- Braces the foot of an upright pillar on a robot's deck against rocking fore and aft. Two pillars, one brace each: 120 a year.
- Datum: where the middle of the pillar's outer side face meets the deck.
- Pillar: 40 x 40 mm aluminium profile. An 8 mm slot runs up the middle of that face and takes M6 slot nuts at any height. One M8 screw already holds its end.
- Deck: 4.76 mm aluminium, open below for nuts.
- Room: 48 mm cable openings in the deck, centred 15 mm out from the face, 110 mm behind and 135 mm ahead; a cable holder from 160 mm up; cables rise 10 mm off the face.
- Load: 70 N m at the foot, from a push on the robot's shoulder.
- Indoors, with occasional damp.

The moment acts in the plane of the pillar's side face, so a flat web on that face takes it edge-on. I cut it from 3.04 mm steel S235 and bend one foot out onto the deck. Zinc plating keeps off rust.

The foot is 150 mm long, which stays clear of both cable openings. Its two M6 screws stand 120 mm apart, so each pulls 70/0.12 = 580 N. Two more M6 screws go into the slot at heights of 45 and 110 mm.

The web tapers from 150 mm at the foot to the pillar's 40 mm at its top, 130 mm up. At the lower slot screw it is still 125 mm wide: 70,000 x 6/(3.04 x 125²) = 9 MPa. The foot reaches 32 mm out, with its screws 21 mm from the pillar, where a key can reach them.

The model, in FreeCAD:

```python
"""Gusset."""

import math

import FreeCAD as App
import Part
from FreeCAD import Vector

SHEET = 3.04
BEND_R = 3.2
CLEAR = 6.6
SIDES = (-1, 1)  # the two ends of the foot
PILLAR = 40
GUSSET, GUSSET_FOOT, GUSSET_SCREWS, GUSSET_SLOTS = (150, 130), 32, (60, 21), (45, 110)

GUSSET_FEET = [Vector(s * GUSSET_SCREWS[0], GUSSET_SCREWS[1], SHEET) for s in SIDES]
GUSSET_WEBS = [Vector(0, SHEET, z) for z in GUSSET_SLOTS]


def holes(places, way, d, depth):
    """Holes from each place along way."""
    return [Part.makeCylinder(d / 2, depth, at, way) for at in places]


def bent(foot, height, t, width):
    """A strip of sheet, bent up from the foot, and width wide about the YZ plane."""
    x = -width / 2
    c = t + BEND_R  # centre of the bend, in y and z
    outer = c - c * math.sqrt(0.5)
    inner = c - BEND_R * math.sqrt(0.5)
    edges = [
        Part.LineSegment(Vector(x, c, 0), Vector(x, foot, 0)).toShape(),
        Part.LineSegment(Vector(x, foot, 0), Vector(x, foot, t)).toShape(),
        Part.LineSegment(Vector(x, foot, t), Vector(x, c, t)).toShape(),
        Part.Arc(Vector(x, c, t), Vector(x, inner, inner), Vector(x, t, c)).toShape(),
        Part.LineSegment(Vector(x, t, c), Vector(x, t, height)).toShape(),
        Part.LineSegment(Vector(x, t, height), Vector(x, 0, height)).toShape(),
        Part.LineSegment(Vector(x, 0, height), Vector(x, 0, c)).toShape(),
        Part.Arc(Vector(x, 0, c), Vector(x, outer, outer), Vector(x, c, 0)).toShape(),
    ]
    return Part.Face(Part.Wire(edges)).extrude(Vector(width, 0, 0))


length, height = GUSSET
gusset = bent(GUSSET_FOOT, height, SHEET, length)
outline = Part.makePolygon([
    Vector(-length / 2, 0, 0),
    Vector(length / 2, 0, 0),
    Vector(length / 2, 0, 20),
    Vector(PILLAR / 2, 0, height),
    Vector(-PILLAR / 2, 0, height),
    Vector(-length / 2, 0, 20),
    Vector(-length / 2, 0, 0),
])
gusset = gusset.common(Part.Face(outline).extrude(Vector(0, GUSSET_FOOT, 0)))
gusset = gusset.cut(
    holes(GUSSET_FEET, Vector(0, 0, -1), CLEAR, SHEET)
    + holes(GUSSET_WEBS, Vector(0, -1, 0), CLEAR, SHEET)
)

result = gusset.removeSplitter()
Part.show(result)
```
